Job: close the inner end of a drone's hollow arm stub, and hold the power harness and spray hose that pass through it.

- The stub's bore is 34 mm.
- The harness is 8 mm in diameter, and its axis lies 6 mm below the bore's axis. The hose is 6 mm, 7 mm above.
- Both already have plugs or long runs attached when the bung is fitted, so it can't be threaded over their ends.
- The arm folds a few times a day and tugs at both. They must not creep through or rub on the tube's edge.
- Spray mist, dust and water reach it, at 5 to 40 °C.
- It must come out again by hand for repairs.
- Six stubs a drone make 1,200 a year.

One soft disc can seal the bore and grip both lines if the tube squeezes it. I die-cut it from 6 mm EPDM sheet, which stands water and weather. The flat shape needs no mould.

The disc is 35.2 mm across, 1.2 mm more than the bore. Its two holes match the harness and hose at 8 and 6 mm. Pressing the disc into the tube closes them, so the grip needs no clamp and ends when the disc is pulled out.

A knife cut from each hole to the rim lets the bung go over the lines from the side. The cuts remove no material, and the tube presses them shut.

At the given positions, 6 mm of rubber remains between the holes and 7.6 mm outside each. Neither line can touch the tube.

The part in build123d (millimetres):

```python
"""Stub bung."""

from build123d import *

ARM_D, STUB_D, TUBE_WALL = 35, 38, 2
HARNESS_D, HOSE_D, HARNESS_DROP, HOSE_RISE = 8, 6, -6, 7
BUNG_THICK = 6
BUNG_PRESS = 1.2
BUNG_HOLES = [(0, HARNESS_DROP, HARNESS_D), (0, HOSE_RISE, HOSE_D)]
STUB_BUNG_D, ARM_BUNG_D = (d - 2 * TUBE_WALL + BUNG_PRESS for d in (STUB_D, ARM_D))
d = STUB_BUNG_D

# It goes over them from the side, through a knife cut from each hole to the rim; the cuts have no width
with BuildPart() as part:
    with BuildSketch():
        Circle(d / 2)
        for x, y, size in BUNG_HOLES:
            with Locations((x, y)):
                Circle(size / 2, mode=Mode.SUBTRACT)
    extrude(amount=BUNG_THICK)

result = part.part
```
